Two upright cross-members hang a hose trolley's water pipe between its castor plates. With the pipe's axis as datum, the aluminium pipe is 84 mm across and runs through both; the floor lies 88 mm below. On each side a castor plate offers its upper face 26 mm above the axis, from 112 mm outward, with M5 screws coming up from below at 134 and 160 mm. If the castors catch on something, the hose line's full pull of 1.9 kN acts along the pipe and is shared by both members. The trolley is dragged through water and rubble. The yearly need is 80.

The pipe has to hang lower than the castor plates, so the member is a broad, flat hook: shoulders that rest on the plates and a belly round the pipe. Laser-cut aluminium plate gives that outline directly and welds to an aluminium pipe.

The screws come up into its edge, so the plate is 10 mm thick. That leaves 2.5 mm on either side of an M5 thread, tapped 14 mm deep.

The pull along the pipe bends the plate flat. Each member takes 950 N, 475 N to a side. Across the windows, 76 mm out, 475 × 58 mm acts on about 57 mm of remaining height, or 29 MPa.

The pipe hole is 84.4 mm, with 17.8 mm of metal below it. The belly ends 28 mm above the floor. Four windows take out weight between pipe and shoulders.

The part in OpenSCAD (millimetres):

```openscad
// Trolley rib.

$fn = 180;
eps = 0.01;

SIDES = [-1, 1];
TROLLEY_AT = [-48, -1340, 88];
TROLLEY_T = 6;
CASTOR_H = 108;
TROLLEY_RIB_T = 10;
RIB_SCREW_XS = [134, 160];
TROLLEY_PIPE_D = 84;

shelf = CASTOR_H + TROLLEY_T - TROLLEY_AT[2];

// The right half of an outline, completed by its mirror image.
function symmetric(half) = concat(
    half,
    [for (i = [len(half) - 1 : -1 : 0]) [-half[i][0], half[i][1], half[i][2]]]
);

function unit(v) = v / norm(v);

// The points of an arc of radius r that rounds corner p between a and b.
function corner(a, p, b, r) =
    let (
        da = unit(a - p),
        db = unit(b - p),
        h = acos(da * db) / 2,
        c = p + unit(da + db) * r / sin(h),
        start = p + da * r / tan(h) - c,
        a0 = atan2(start[1], start[0]),
        sweep = sign(cross(-da, db)) * (180 - 2 * h),
        n = max(2, ceil(abs(sweep) * $fn / 360))
    )
    [for (i = [0 : n]) c + r * [cos(a0 + sweep * i / n), sin(a0 + sweep * i / n)]];

// A closed outline through [u, v, corner radius].
module outline(points) {
    n = len(points);
    xy = [for (p = points) [p[0], p[1]]];
    polygon([
        for (i = [0 : n - 1])
            each points[i][2] > 0
                ? corner(xy[(i + n - 1) % n], xy[i], xy[(i + 1) % n], points[i][2])
                : [xy[i]]
    ]);
}

// u = x, v = z, depth along -y
module back(w0, w1) {
    rotate([90, 0, 0])
        translate([0, 0, w0])
            linear_extrude(w1 - w0)
                children();
}

difference() {
    back(0, TROLLEY_RIB_T)
        outline(symmetric([
            [35, -60, 25],
            [112, shelf - TROLLEY_T, 0],
            [112, shelf, 0],
            [170, shelf, 0],
            [170, 58, 5],
            [30, 72, 60]
        ]));

    back(-eps, TROLLEY_RIB_T + eps) {
        circle(d = TROLLEY_PIPE_D + 0.4);
        for (s = SIDES) {
            outline([[s * 68, 56, 2], [s * 76, 38, 2], [s * 124, 42, 2], [s * 124, 51, 2]]);
            outline([[s * 58, 14, 2], [s * 62, -14, 2], [s * 84, 14, 2]]);
        }
    }

    for (s = SIDES, x = RIB_SCREW_XS)
        translate([s * x, -TROLLEY_RIB_T / 2, shelf - eps])
            cylinder(d = 5, h = 14 + eps);
}
```
